A conveyor belt, 200 wide and 2 thick, slides over this part between its two end rollers and carries up to 10 kg of goods. Datum: midway between the conveyor's legs, y along the belt, z = 0 at the rollers' top.

- Rollers: Ø45, 204 long, with their axes at y = -356 and y = 500. The belt must run level from one to the other.
- Side rails: inner faces at x = ±105, with a slot for M6 screws along each, at z = -22.5.
- Fingers must not get in between roller and bed, from the side either.
- The belt rubs on it all day and must not pick up rust or paint.

It is used indoors and wiped with a damp cloth. 200 a year.

The belt would wear through any coating, so the bed is bare stainless 304. It is one laser-cut sheet, 2 mm thick, with both long edges bent down to make a channel 210 mm wide that fits between the rails.

The flat top is 202 mm wide between the bends, so a centred 200 mm belt does not ride on a radius. As a strip 100 mm wide, 10 kg in the middle of the 206 mm span gives 5 Nm and about 76 MPa, under the steel's yield of some 200.

Each end stops 16 mm short of a roller's axis. That leaves 3.5 mm between the sheet's lower edge and the roller. The 34 mm flanges overlap the rollers' end faces by up to 6.5 mm, 1 mm away, and so keep fingers out from the side. Three Ø6.6 holes in each flange, 22.5 mm below the top, meet the rails' slots.

The part in CadQuery (millimetres):

```python
"""Slider bed. Top face on z = 0, flanges up: it is fitted turned over about y."""

import cadquery as cq

CLEAR = {2: 2.4, 2.5: 2.9, 3: 3.4, 4: 4.5, 5: 5.5, 6: 6.6, 8: 9, 12: 13.5, 16: 17.5}
PROFILE = 40
LEG_X = 125
ROLLER_D = 45
ROLLER_TAIL = -356
ROLLER_DRIVE = 500
BED_T = 2
BED_ENDS = (ROLLER_TAIL + 16, ROLLER_DRIVE - 16)  # it ends 3.5 from each roller, and its flanges close the nips from the side
BED_FLANGE = 34
BED_SCREWS = (-280, 70, 420)

width = 2 * LEG_X - PROFILE

bed = (
    cq.Workplane("XY", origin=(0, BED_ENDS[0], 0))
    .box(width, BED_ENDS[1] - BED_ENDS[0], BED_FLANGE, centered=(True, False, False))
    .edges("|Y and <Z")
    .fillet(2 * BED_T)
    .faces(">Z or <Y or >Y")
    .shell(-BED_T)
)

holes = (
    cq.Workplane("YZ", origin=(width / 2, 0, 0))
    .pushPoints([(y, ROLLER_D / 2) for y in BED_SCREWS])
    .circle(CLEAR[6] / 2)
    .extrude(-width)
)

result = bed.cut(holes)
```
